As a conveyor bed opens and shuts, the lower ends of its linkage move up and down beside each stand's upright. This part guides them and stops them at both ends. Datum: the upright's centreline, at the height of the upper pivots.

- A 7 mm steel bush travels from 144.0 to 217.4 mm below the datum, 34 mm to one side of the centreline: left at some corners, right at others.
- Washers 14 mm across rub on both faces; 2.5 mm is free between them, and a wave spring behind the outer one gives way for the paint.
- The upright is 40 mm wide. A crossbar's top lies 228.7 mm below the datum.
- Side force on the bush: about 100 N.
- Indoors, with sawdust; painted. 20,000 a year, on presses up to 125 tonnes.

Travel of 73.4 mm plus the 7 mm bush gives a slot 80.4 mm long, whose round ends are the stops. It is 7.4 mm wide, so the bush still runs freely after painting. I put a slot on each side of the upright: then the plate fits any corner and cannot be welded on the wrong way round.

The outline is 100 × 96 mm, which leaves 7.8 mm beyond each slot end and sets the lower edge on the crossbar. The material is 2.5 mm S235, which fills the space between the washers and welds to the upright.

A compound die cuts the outline and both slots in one stroke. About 720 mm of edge × 2.5 mm × 350 MPa is 630 kN, or 64 tonnes, well inside the press. Tumbling takes off the burrs before the washers run on it.

CAD program (CadQuery, mm):

```python
"""Slot plate. The origin is its middle, on the upright's centreline and 180.7 below the datum; Y points up."""

from math import sqrt
import cadquery as cq

PLATE_T, PLATE_W, PLATE_R = 2.5, 100, 6
EAR = 34  # from the upright's centreline to the middle of each slot
SLOT_PLATE_H, SLOT_W = 96, 7.4
LINK_LENGTH = 222
PITCH_OPEN, PITCH_SHUT = 169, 45  # from one upper pivot to the next, with the bed open and shut; the slots' ends stop it there
BUSH_D = 7
DROP_OPEN, DROP_SHUT = (sqrt(LINK_LENGTH**2 - p**2) for p in (PITCH_OPEN, PITCH_SHUT))
SLOT_LENGTH = DROP_SHUT - DROP_OPEN + BUSH_D

plate = (
    cq.Workplane("XY")
    .rect(PLATE_W, SLOT_PLATE_H)
    .extrude(PLATE_T)
    .edges("|Z")
    .fillet(PLATE_R)
    .faces(">Z")
    .workplane(origin=(0, 0, PLATE_T))
    .pushPoints([(-EAR, 0), (EAR, 0)])
    .slot2D(SLOT_LENGTH, SLOT_W, 90)
    .cutThruAll()
)

result = plate
```
